This is the front panel for a server's power button, lamps and USB sockets, and it also carries their small circuit board. 200,000 a year, flame class V-0, snapped in by hand.

Datum: centre of the opening, in the plane of the cage's mouth.

- Floor and roof sheets, 1 mm and 0.8 mm thick, are 41.1 mm apart, front edges in that plane. Both may be pierced.
- In front of the plane, 23.5 mm of width is free; the drive carriers stand 7 mm forward.
- Board: 37 mm high, 19 mm wide, 1.6 mm thick, front face 10 mm behind the plane, with a 2.4 mm hole 1.5 mm above centre.
- USB stack: 14.5 mm high, 12.6 mm wide, 10 mm below centre, reaching 7 mm forward. Its two sockets stand side by side, each 3.1 mm off its middle.
- Three 3 mm lamps: 8 mm above centre, 5.5 mm apart across.
- Button: 5 mm in diameter, 14 mm above centre.

A USB plug pushes with 35 N.

The 35 N push settles most of this part. It reaches the board, then the panel, then the chassis.

The panel is a PC-ABS V0 shell, 40.8 x 23.2 x 7 mm, with 1.4 mm walls. Barbed tongues at top and bottom snap into windows in roof and floor, but they only stop it coming out. Four lips, reaching about 0.75 mm over the sheets' front edges, take the push.

One boss holds the board with a 2.2 mm screw from behind. The plug is 11.5 mm below it and 3.1 mm to one side, so 11.9 mm away, and tries to tilt the board. A rib widens the seat to about 7.5 mm from top to bottom. Straight opposite the plug the seat reaches 3.3 mm from the screw, so the screw carries at most 35 x (11.9 + 3.3) / 3.3 = 161 N. The boss and its rib, bent by 35 x 11.5 = 403 N·mm, see 403 / 13.6 = 30 MPa. The sideways 35 x 3.1 = 109 N·mm adds about 3 MPa at the rib's corner, which makes 33 MPa, a little over half this plastic's yield strength.

The USB window is 0.2 mm larger than the stack all round, which also limits tilt. The lamp holes are 3.3 mm and the button hole 5.4 mm.

The model, in CadQuery:

```python
"""Control bezel. The origin is the brief's datum; x points up and z forward, out of the chassis."""

import cadquery as cq

HEIGHT = 42.9
T, S = 1.0, 0.8  # heavy and light sheet
DECK = HEIGHT - S  # underside of the roof sheet
DRAFT = 0.5
FACE = 7
CATCH_Y = -2.5
CATCH_PLAY = 0.3
CONTROL_W = 23.2
BEZEL_WALL = 1.4
CONTROL_L = DECK - T - 0.3
PANEL_BACK = -10
PANEL_USB = -10
PANEL_SCREW = 1.5
PANEL_LEDS = 8
PANEL_SWITCH = 14
PORT_H = 12.6
SIDES = (-1, 1)


def bezel_slits(length):
    """They free each tongue up to the front wall."""
    return (
        cq.Workplane("XY")
        .rarray(length - 2.6, 8.5, 2, 2)
        .rect(3, 2.5)
        .extrude(FACE - BEZEL_WALL, taper=DRAFT)
    )


def bezel(length, width):
    """A shell that snaps into the cage's mouth by a barbed tongue at each end."""
    end, wall, catch = length / 2, BEZEL_WALL, CATCH_Y - CATCH_PLAY

    def block(inset):
        profile = (
            cq.Sketch()
            .rect(length - 2 * inset, width - 2 * inset)
            .vertices()
            .fillet(2 - inset)
        )
        return cq.Workplane("XY").placeSketch(profile).extrude(FACE - inset, taper=DRAFT)

    shell = block(0).cut(block(wall))
    for s in SIDES:
        points = [
            (end, 0),
            (end, catch),
            (end + 0.7, catch),
            (end + 0.7, catch - 0.8),
            (end - 0.2, -8),
            (end - 1.1, -8),
            (end - wall, 0),
        ]
        tongue = (
            cq.Workplane("XZ")
            .polyline([(s * x, z) for x, z in points])
            .close()
            .extrude(3, both=True)
        )
        shell = shell.union(tongue)
    return shell.cut(bezel_slits(length))


# lips that bear on floor and roof when a plug is pushed in
lips = cq.Workplane("XY").rarray(CONTROL_L - 0.2, 15, 2, 2).rect(2, 3.5).extrude(2)
panel = bezel(CONTROL_L, CONTROL_W).union(lips)

root = cq.Plane(origin=(PANEL_SCREW, 0, FACE - 1), xDir=(1, 0, 0), normal=(0, 0, -1))
panel = panel.union(
    cq.Workplane(root).circle(2.4).extrude(FACE - 1 - PANEL_BACK, taper=DRAFT)
)
for size, depth in (((7.8, 1.4), FACE - 1 - PANEL_BACK), ((1.2, CONTROL_W - 1.6), FACE - 1)):  # ribs of the boss
    panel = panel.union(cq.Workplane(root).rect(*size).extrude(depth, taper=DRAFT))

screw_hole = cq.Workplane("XY", origin=(PANEL_SCREW, 0, PANEL_BACK)).circle(1.8 / 2).extrude(6)
openings = (
    cq.Workplane("XY", origin=(0, 0, FACE))
    .pushPoints([(PANEL_USB, 0)])
    .rect(14.9, PORT_H + 0.4)
    .pushPoints([(PANEL_LEDS, 5.5 * k) for k in (-1, 0, 1)])
    .circle(3.3 / 2)
    .pushPoints([(PANEL_SWITCH, 0)])
    .circle(5.4 / 2)
    .extrude(-2)
)

result = panel.cut(screw_hole).cut(openings)
```
